When a tractor-mounted hoe is unhitched, its four hose couplers and one electric plug need a clean place to hang. Design the rack that holds them beside the frame. It joins the outside of an upright 15 mm steel end plate, which offers a flat face at least 120 mm wide. Each coupler or plug has a 23 mm nose under a 30 mm shoulder and a 20 mm neck above it, hangs nose down and weighs up to 2 kg with its share of hose; gloved fingers must get between the necks. Allow for road shocks of 5 g, rain and mud. We need 60 a year.

Five noses have to drop in from above and rest on their shoulders, so a flat horizontal plate with five holes does the whole job. The holes are 24 mm, which clears the 23 mm nose and still carries the 30 mm shoulder. A pitch of 42 mm leaves 12 mm between shoulders, and 22 mm between necks for gloved fingers.

The plate is a cantilever. The holes lie 160 to 328 mm from the weld, 244 mm on average, so 10 kg at 5 g gives 490 × 0.244 = 120 N m. The plate's own 1.3 kg, centred 155 mm from the weld, adds 64 × 0.155 = 10 N m. At the root the plate is 80 mm wide and 8 mm thick: 130,000 / 853 = 152 MPa, well inside S355's yield. The load falls toward the tip, so the plate tapers to 50 mm, with rounded corners that don't catch clothes.

Laser cutting makes outline and holes in one step with no tooling. The straight root is welded to the end plate, and powder coating follows.

CAD program (build123d, mm):

```python
"""Hose rack, from the middle of the hole nearest the end plate: the weld is at x = 160, and the plate runs toward -x."""

from build123d import *

FRAME_HALF, END_T = 475, 15
RACK_X = -650
RACK_PITCH = 42
RACK_T = 8
RACK_HOLE = 24


def outline(*corners):
    """A polygon; a corner's third number is its radius."""
    with BuildSketch() as sketch:
        with BuildLine():
            Polyline([corner[:2] for corner in corners], close=True)
        make_face()
        for x, y, radius in (corner for corner in corners if corner[2:]):
            fillet(sketch.vertices().sort_by_distance((x, y))[0], radius)
    return sketch.sketch


def holes(d, *points):
    with Locations(*points):
        Circle(d / 2, mode=Mode.SUBTRACT)


def rack_holes():
    return [RACK_X - k * RACK_PITCH for k in range(5)]


root, tip = -FRAME_HALF - END_T - RACK_X, rack_holes()[-1] - RACK_X - 28
with BuildPart() as part:
    with BuildSketch():
        add(outline((root, -40), (root, 40), (tip, 25, 15), (tip, -25, 15)))
        holes(RACK_HOLE, *[(x - RACK_X, 0) for x in rack_holes()])
    extrude(amount=RACK_T / 2, both=True)

result = part.part
```
